- Insulates the live terminal of a capacitor from its steel can, and closes the oil space between them.
- Datum: the can lid's top, on the bushing's axis.
- Below: a metal collar with a socket of 48.3 mm, floor at z = 6, mouth at z = 22 mm.
- Above: a metal cap with a socket of 40.3 mm, mouth at z = 265, floor at z = 277.15 mm.
- A conductor in a paper sleeve of 19 mm passes through the middle, in oil.
- Voltage: 36 kV between the ends during an earth fault, and a 170 kV impulse. The outside stands in damp, dusty air and needs a surface path of at least 500 mm.
- Load: a short circuit pushes the lead on the cap with 600 N, centred 354 mm above the cap's mouth. A catch at the lead's top takes part of it; allow for none.
- An insulating barrier stands 87.5 mm from the axis.
- -40 to 60 C, as the oil; 120 a year.

Only 243 mm separates collar from cap, yet the surface path must be 500 mm. Eleven sheds solve that: each runs from a 66 mm core out to 112 mm, so radial travel alone gives 11 × 2 × 23 = 506 mm. Their tops slope by 16°, which sheds water. The impulse level still needs a type test.

Porcelain is turned in clay, glazed and fired. Firing can scatter by about 3%, or 1.4 mm on the lower seat, while solder wants a thin, even gap. Both seats are therefore ground afterwards, to 48 and 40 mm, and metallised. That leaves 0.15 mm all round for an oil-tight soldered joint.

The upper seat is the weakest section. With its 21 mm bore it has a modulus of 5800 mm³, so 600 N × 354 mm gives 37 MPa with no help from the catch. A sharp inner corner at the foot of this seat, even with the 0.5 mm radius that a grinding wheel leaves, would about triple the stress, to 110 MPa, while unglazed quartz porcelain breaks at about 50 MPa: the neck could snap at a short circuit. The inner corners at both seats are therefore ground to a radius of 2 mm, which brings the peak down to about 77 MPa. That is still too much for quartz porcelain, so the body is alumina porcelain C 130, good for 140 MPa unglazed. To clear the radii, the cap's designer is asked for a bevel of 2 mm at its mouth, and the collar's designer for one of 1 mm. The bore leaves 1 mm round the paper sleeve; a wider one would weaken this neck.

The model, in CadQuery:

```python
"""Can porcelain. z = 0 is the lid's top."""

import math
import cadquery as cq

COLLAR_H = 22
CAN_BUSHING_H = 265
CAN_CORE_D = 66
# from below: edge and root are radii, under and over slopes
CAN_SHEDS = dict(core_d=CAN_CORE_D, tip_d=112, first=35, pitch=21.5, count=11, edge=3, under=5, over=16, root=3)
COLLAR_FLOOR = 6
SPIGOT_D = 48
TIP_D = 40
TIP_H = 12
PORCELAIN_BORE = 21
SEAT_ROOT = 2  # radius of the inner corner at each ground seat


def outline(corners, plane="XY"):
    """A closed profile through corners (u, v) or (u, v, radius), from a sharp first corner."""
    points = [cq.Vector(c[0], c[1]) for c in corners]
    profile = cq.Workplane(plane).moveTo(points[0].x, points[0].y)
    for i in range(1, len(corners)):
        corner, p = corners[i], points[i]
        if len(corner) < 3:
            profile = profile.lineTo(p.x, p.y)
            continue
        a, b = (points[i - 1] - p).normalized(), (points[(i + 1) % len(points)] - p).normalized()
        half, r = math.acos(a.dot(b)) / 2, corner[2]
        start, end = p + a * (r / math.tan(half)), p + b * (r / math.tan(half))
        middle = p + (a + b).normalized() * (r / math.sin(half) - r)
        profile = profile.lineTo(start.x, start.y).threePointArc((middle.x, middle.y), (end.x, end.y))
    return profile.close()


def sheds(core_d, tip_d, first, pitch, count, edge, under, over, root):
    """Corners of a row of sheds, from below."""
    a, b, middle = math.radians(under), math.radians(over), tip_d / 2 - edge
    beyond = (edge / math.cos(a) + edge / math.cos(b)) / (math.tan(a) + math.tan(b))
    reach, corners = middle + beyond - core_d / 2, []
    for i in range(count):
        z = first + i * pitch + edge / math.cos(b) - beyond * math.tan(b)
        corners += [(core_d / 2, z - reach * math.tan(a), root), (middle + beyond, z, edge), (core_d / 2, z + reach * math.tan(b), root)]
    return corners


result = outline(
    [(PORCELAIN_BORE / 2, COLLAR_FLOOR), (SPIGOT_D / 2, COLLAR_FLOOR, 1), (SPIGOT_D / 2, COLLAR_H + 1, SEAT_ROOT), (CAN_CORE_D / 2, COLLAR_H + 1, 2),
     *sheds(**CAN_SHEDS), (CAN_CORE_D / 2, CAN_BUSHING_H, 2), (TIP_D / 2, CAN_BUSHING_H, SEAT_ROOT), (TIP_D / 2, CAN_BUSHING_H + TIP_H, 1), (PORCELAIN_BORE / 2, CAN_BUSHING_H + TIP_H)],
    "XZ",
).revolve(360, (0, 0, 0), (0, 1, 0))
```
